- Fixed hollow shaft on which a crawler's camera head turns endlessly.
- Datum: the head's rear joint face, z forward.
- Socket behind: 18 mm bore from -46.2 to -35, then a 30.4 mm recess whose floor at -35 takes the clamping force. A 2.6 mm hole in that floor, at radius 11.9, takes the shaft's 2.5 mm key pin.
- Loose M30 x 1 lock nut, -32 to -16.2, bore 21.2; its rear end presses the shaft back on the socket's floor.
- Guard ring, -16 to -13.2, bore 21.
- Shaft seal 20 x 30 x 5, from -13 to -8.
- Bearings 17 x 30 x 7, starting at -7.7 and 10. Between them a fixed gear on a 2 x 2 x 6 key. In front of them a 0.2 mm shim, then a circlip.
- Inside: contact insert 12.4 mm wide in front of the plug end, shoulder at -39, with a 2 mm rib that runs 2.4 mm forward from there on the key pin's side; slip ring 12.4 x 19.5 mm, front end at 19.3.
- Load: 270 N across, at z 101.5. Torque 0.5 N m.
- Grit, 10 m of water. 200 a year.

One shaft has to be clamp, seal track and bearing seat, with wires through it. I turn it from 420 stainless, because the 20 mm seal track can then be hardened and ground against grit.

The diameters fall toward the front: 28.4 mm collar, 21 mm neck, 20 mm track, 17 mm seats. Nut, ring, seal and bearings therefore all go on from the front; the ring is pressed on, as the neck measures 21.05 mm. The collar, 3 mm thick, is clamped between nut and socket. Its key pin hole is 2.48 mm, so the pin stays in when the camera is unplugged. Behind it, a 17.95 mm plug carries an O-ring groove.

The worst bending is at the rear bearing's edge: 270 x 109.2 = 29.5 N m on a 17 mm section with a 10 mm bore, or 69 MPa. That leaves room for the notch at the step.

Bores of 12.5 mm at both ends take contacts and slip ring against shoulders. A circlip groove beyond the front bearing holds the stack together.

The part in build123d (millimetres):

```python
"""Spindle. Its seal track is hardened."""

from build123d import *

Y = Vector(0, 1, 0)
Z = Vector(0, 0, 1)
GLAND = (2, 2.5)  # a 1.5 cord between shaft and bore: the width of its groove, and the step in diameter
LEAD, SEAL_LEAD = 0.4, 0.8  # lead-in chamfers; the larger where an O-ring passes
RIB = (2, 2.5)  # the notch that clocks a contact insert by its rib
RING_TO = -13.2
SPINDLE_END, SPINDLE_TIP, SPINDLE_WAY, SPINDLE_BORE, SPINDLE_PLUG, SPINDLE_NECK = -46, 19.3, 10, 12.5, 18, 21
STOP_D, STOP_FROM, STOP_TO, KEY_PIN, KEY_PIN_R = 28.4, -35, -32, (2.5, 12), 11.9  # the spindle's collar
KEY_PIN_HOLE = KEY_PIN[0] - 0.02  # reamed under size, as only its grip holds the pin once the camera is unplugged
INSERT_SEAT = -39
SPINDLE_SEAL_Z, SLIP_RING_L = SPINDLE_END + 3.5, 19.5
ROLL_BEARING = (17, 30, 7)
ROLL_SEAL = (20, 30, 5)
ROLL_SEATS = (-7.7, 10)
ROLL_SHIM = (24, 0.2)
ROLL_KEY = (6, 2)
ROLL_KEY_Z = 4.7
ROLL_KEY_SEAT = 1.2
CIRCLIP_Z, CIRCLIP_GROOVE = ROLL_SEATS[1] + ROLL_BEARING[2] + ROLL_SHIM[1], (16.2, 1.1)  # DIN 471 17


def half_section(*points):
    """The face that a turned shape is revolved from: corners (diameter, z); a third number chamfers that corner."""
    places, outline = [Vector(p[0] / 2, 0, p[1]) for p in points], []
    for k, (point, here) in enumerate(zip(points, places)):
        near = (places[k - 1], places[(k + 1) % len(places)])
        outline += [here + (other - here).normalized() * point[2] for other in near] if len(point) > 2 else [here]
    return Face(Wire.make_polygon(outline))


def holes(points, out, steps):
    """Holes at points on a face that looks toward out; steps are their (diameter, depth) from the mouth down."""
    tool = Solid.revolve(half_section((0, -steps[0][1]), *[(d, -deep) for d, deep in steps]), 360, Axis.Z)
    add([Plane(p, z_dir=out) * tool for p in points], mode=Mode.SUBTRACT)


def plain(d, depth, lead=0):
    return [(d + 2 * lead, 0), (d, lead)][not lead:] + [(d, depth), (0, depth)]


def gland(d, z):
    """The corners of an O-ring's groove in a shaft, from below."""
    width, step = GLAND
    return [(d, z - width / 2), (d - step, z - width / 2), (d - step, z + width / 2), (d, z + width / 2)]


def oval(length, width, grow=0):
    with BuildSketch() as s:
        SlotOverall(length + 2 * grow, width + 2 * grow)
    return s.face()


def roll_keyseat():
    return Plane((0, ROLL_BEARING[0] / 2 - ROLL_KEY_SEAT, ROLL_KEY_Z), x_dir=Z, z_dir=Y)


plug, neck, seat, track = SPINDLE_PLUG - 0.05, SPINDLE_NECK + 0.05, ROLL_BEARING[0] - 0.01, ROLL_SEAL[0]
groove, clip, ring = CIRCLIP_GROOVE[0], CIRCLIP_Z + CIRCLIP_GROOVE[1], SPINDLE_TIP - SLIP_RING_L
with BuildPart() as p:
    revolve(half_section((SPINDLE_BORE, SPINDLE_END, LEAD), (plug, SPINDLE_END, SEAL_LEAD), *gland(plug, SPINDLE_SEAL_Z), (plug, STOP_FROM), (STOP_D, STOP_FROM, SEAL_LEAD), (STOP_D, STOP_TO), (neck, STOP_TO),
                         (neck, RING_TO, 0.2), (track, RING_TO), (track, ROLL_SEATS[0] - 1), (track - 0.7, ROLL_SEATS[0]), (seat, ROLL_SEATS[0]), (seat, CIRCLIP_Z), (groove, CIRCLIP_Z), (groove, clip), (seat, clip),
                         (seat, SPINDLE_TIP, 0.3), (SPINDLE_BORE, SPINDLE_TIP), (SPINDLE_BORE, ring), (SPINDLE_WAY, ring), (SPINDLE_WAY, INSERT_SEAT), (SPINDLE_BORE, INSERT_SEAT)), Axis.Z)
    extrude(roll_keyseat() * oval(*ROLL_KEY), ROLL_KEY[1], mode=Mode.SUBTRACT)
    holes([(0, KEY_PIN_R, STOP_FROM)], -Z, plain(KEY_PIN_HOLE, STOP_TO - STOP_FROM))
    holes([(0, SPINDLE_WAY / 2, INSERT_SEAT)], -Z, plain(*RIB))

result = p.part
```
